Heights here are from the top face of a motor's steel rotor ring, 105 mm outside and 101.5 mm inside, which this part must join to the shaft and to a drone's propeller hub. The shaft is 18.04 mm thick with a 22 mm head that rests on the part at 11 mm; the hub rests there too, round the head, with M4 screws at ±8 and ±14 mm, a 47 × 56 mm recess below and arms that sweep at 8 mm outside it. Inside the ring, magnets end 3 mm below the datum and windings, out to 45 mm radius, reach the datum; the part turns at up to 3,100 rpm with 177 N of lift and 10 N m, should help to cool the windings, and is needed 800 times a year.

Everything here has to run true, so I turn it from 6061 bar, with recess, ring spigot and shaft seat cut in one chucking. The spigot is 101.46 mm across, for a thin film of glue, and 2.8 mm long, which stops just short of the magnets. The glue sees about 200 N at its radius, well under 1 MPa.

The shaft is pressed into an 18 mm bore. Lift pushes the cap up against the shaft's head, so the press fit doesn't carry it. Torque goes from ring to hub screws through the cap, about 155 N a screw.

A 42 mm boss rises to the hub's face, deep enough for the M4 threads. Outside it the top lies at 7 mm, 1 mm under the hub's arms, and the web is 5.5 mm thick. Sixteen radial slots, 8.2 mm wide, are cut into the web's underside and run out through the rim. They make the cap a centrifugal fan that draws air up through the windings.

CAD program (build123d, mm):

```python
"""Rotor cap. The ring's top face, from which the brief measures heights, lies at z = 76 (RING_Z1)."""

from build123d import *

PITCH = {3: 0.5, 4: 0.7, 5: 0.8, 6: 1.0}
MOTOR_D = 105
RING_BORE = 101.5
RING_Z1 = 76
GLUE = 0.04
SHAFT_SEAT = 18
CAP_Z = 87
CAP_BOSS_D = 42
CAP_TOP = [(CAP_BOSS_D / 2 - 0.5, CAP_Z), (CAP_BOSS_D / 2, CAP_Z - 0.5), (CAP_BOSS_D / 2, 85), (CAP_BOSS_D / 2 + 2, 83), (43, 83), (43.5, 82.5), (MOTOR_D / 2 - 1, 82.5), (MOTOR_D / 2, 81.5), (MOTOR_D / 2, RING_Z1)]
CAP_SPIGOT = [((RING_BORE - GLUE) / 2 - 0.4, 73.2), ((RING_BORE - GLUE) / 2, 73.6), ((RING_BORE - GLUE) / 2, RING_Z1), (MOTOR_D / 2, RING_Z1)]
CAP_RECESS = [(49, 73.2), (49, 76.5), (48, 77.5), (SHAFT_SEAT / 2, 77.5)]
FAN_SLOTS, FAN_W, FAN_R, FAN_Z = 16, 8.2, 26, 80.5  # the cap is a centrifugal fan: it draws air up through the windings
HUB_SCREWS = [(x, y) for x in (-8, 8) for y in (-14, 14)]
DOWN = (Align.CENTER, Align.CENTER, Align.MAX)
Z = Vector(0, 0, 1)


def at(point, way=Z):
    """A place on a face that looks along way: a hole goes in there, a screw's head lies there."""
    return Location(Plane(origin=Vector(point), z_dir=Vector(way)))


def rounded(corners):
    """An outline through (x, y) or (x, y, corner radius)."""
    with BuildSketch() as outline:
        points = [c[:2] for c in corners]
        turn = sum(a[0] * b[1] - a[1] * b[0] for a, b in zip(points, points[1:] + points[:1]))
        Polygon(*(points if turn > 0 else points[::-1]), align=None)
        for c in corners:
            if len(c) > 2 and c[2]:
                fillet(outline.vertices().sort_by_distance((c[0], c[1], 0))[0], c[2])
    return outline.sketch


def drill(places, d, depth):
    with Locations(*places):
        Cylinder(d / 2, depth, align=DOWN, mode=Mode.SUBTRACT)


def tap(places, d, depth, blind=True):
    """A tapped hole; a blind one is drilled three pitches deeper."""
    drill(places, d, depth)
    if blind:
        drill(places, d - PITCH[d], depth + 3 * PITCH[d])


def turned(profile):
    """A solid of revolution about z from (radius, z)."""
    with BuildPart() as piece:
        revolve(Plane.XZ * rounded(profile), Axis.Z)
    return piece.part


with BuildPart() as cap:
    add(turned([(SHAFT_SEAT / 2, CAP_Z - 0.5), (SHAFT_SEAT / 2 + 0.5, CAP_Z), *CAP_TOP, *CAP_SPIGOT[2::-1], *CAP_RECESS]))
    with BuildSketch(Plane.XY.offset(FAN_Z)):
        with PolarLocations(MOTOR_D / 2, FAN_SLOTS):
            SlotCenterToCenter(MOTOR_D - 2 * FAN_R, FAN_W)
    extrude(amount=CAP_RECESS[0][1] - FAN_Z, mode=Mode.SUBTRACT)
    tap([at((x, y, CAP_Z)) for x, y in HUB_SCREWS], 4, 12, blind=False)

result = cap.part
```
